Job: hold the spindle of a vacuum centrifuge in the chamber floor. Datum is the spindle axis and the floor's downward mounting face, z up.

The floor has a 32.1 mm hole, 13 mm deep, and three M4 threads on radius 33.5. The well below it has a radius of 40 mm. Two 608-2RS bearings (8 × 22 × 7, with FKM seals) have their lower faces at z −2 and z 13. A wave washer, 1.2 mm high when fitted, sits on the upper outer ring; a DIN 472 circlip for 22 mm holds the lower one. Above the bearings the shaft is 11.5 mm thick from z 20 to 24, then 19 mm, with a 0.5 mm chamfer on the shoulder's lower edge.

Magnets pull the spindle down with about 47 N and the loaded rotor adds 7 N. A user may push 50 N sideways on the shaft, 99 mm up. Acid vapour surrounds the part and drops run down the shaft. We build 1,000 a year.

The bearings are only 15 mm apart, so a side push is magnified: 50 × 97.5 / 15 = 325 N at the upper one. Both therefore sit in one straight 22.02 mm bore, turned in one chucking so that they line up. The outer rings can slide, as the wave washer needs. A groove near the bottom takes the circlip, which carries the downward pull.

The part is turned from aluminium 6061-T6 and coated with PTFE against the vapour. The bore and its groove must be masked: a coat of 0.025 mm would take 0.05 mm off the diameter, and the rings, with 0.02 mm of play, would not go in. The bare bore gets a film of PFPE grease instead. A 32 mm nose centres it in the floor, and a 5 mm flange of 78 mm diameter takes the three screws from below.

The bore doesn't run through. A roof closes to 12.2 mm round the 11.5 mm neck of the shaft. Its top ends 1 mm under the 19 mm shoulder and slopes down outwards from the neck's 12.2 mm edge. A slope from 19 mm diameter would start too far out: the chamfer lets drops leave the shoulder at 18 mm, above the flat ring that would lie inside the slope, and a drop bridges 1 mm before it lets go, so it could creep in to the neck. The roof is still about 1.1 mm thick where it meets the bore's wall. The slope alone isn't enough: the gap under the shoulder's 18 mm edge grows only to 1.4 mm, which a drop still bridges, and it narrows towards the neck, which draws the drop in. So the shaft's designer is asked to hollow the shoulder underneath, from the 18 mm edge to 1.5 mm deep at the neck. The gap is then about 2.3 mm at the roof's inner edge and narrower under the shoulder's edge, so drops stay out there and run off down the slope. Without that hollow, drops can still creep in to the neck. What still creeps in, the bearings' seals must keep out.

CAD program (CadQuery, mm):

```python
"""Bearing housing. Its roof closes round the shaft's collar, under the shoulder, against drips.

The solid's z = 0 is the flange's lower face, 5 mm below the brief's datum.
WELL_TOP, BEARING_Z and HOUSING_Z are heights above the bench; the datum lies at WELL_TOP.
"""

from math import cos, radians, sin
import cadquery as cq

WELL_TOP = 143
NOSE_R = 16
BEARING_D = 22
BEARING_W = 7
BEARING_Z = (141, 156)
COLLAR_D = 11.5
HOUSING_Z, HOUSING_H, FLANGE_R, WAVE_H = 138, 28, 39, 1.2


def ring(r, count, start=0):
    return [(r * cos(radians(start + 360 * k / count)), r * sin(radians(start + 360 * k / count))) for k in range(count)]


HOUSING_SCREWS = ring(33.5, 3, 90)


def turned(*profile):
    """A solid of revolution about z, through (r, z)."""
    return cq.Workplane("XZ").polyline(profile).close().revolve(360, (0, 0, 0), (0, 1, 0))


FLANGE_T, CIRCLIP, ROOF = WELL_TOP - HOUSING_Z, (11.5, BEARING_Z[0] - 1 - HOUSING_Z, 1.1), BEARING_Z[1] + BEARING_W + WAVE_H - HOUSING_Z
SEAT_R, NECK_R = BEARING_D / 2 + 0.01, COLLAR_D / 2 + 0.35  # H7: the outer rings slide
HOUSING_OUTSIDE = [(NOSE_R, HOUSING_H - 1.5), (NOSE_R, FLANGE_T), (FLANGE_R, FLANGE_T), (FLANGE_R, 0)]  # the roof's slope, from the neck's edge to the nose, closes the profile
HOUSING_BORE = [(SEAT_R + 0.3, 0), (SEAT_R, 0.3), (SEAT_R, ROOF), (NECK_R, ROOF), (NECK_R, HOUSING_H)]

groove, z, width = CIRCLIP
housing = turned(
    *HOUSING_OUTSIDE, *HOUSING_BORE[:2], (SEAT_R, z), (groove, z), (groove, z + width), (SEAT_R, z + width), *HOUSING_BORE[2:]
).cut(cq.Workplane("XY").pushPoints(HOUSING_SCREWS).circle(2.25).extrude(10))

result = housing
```
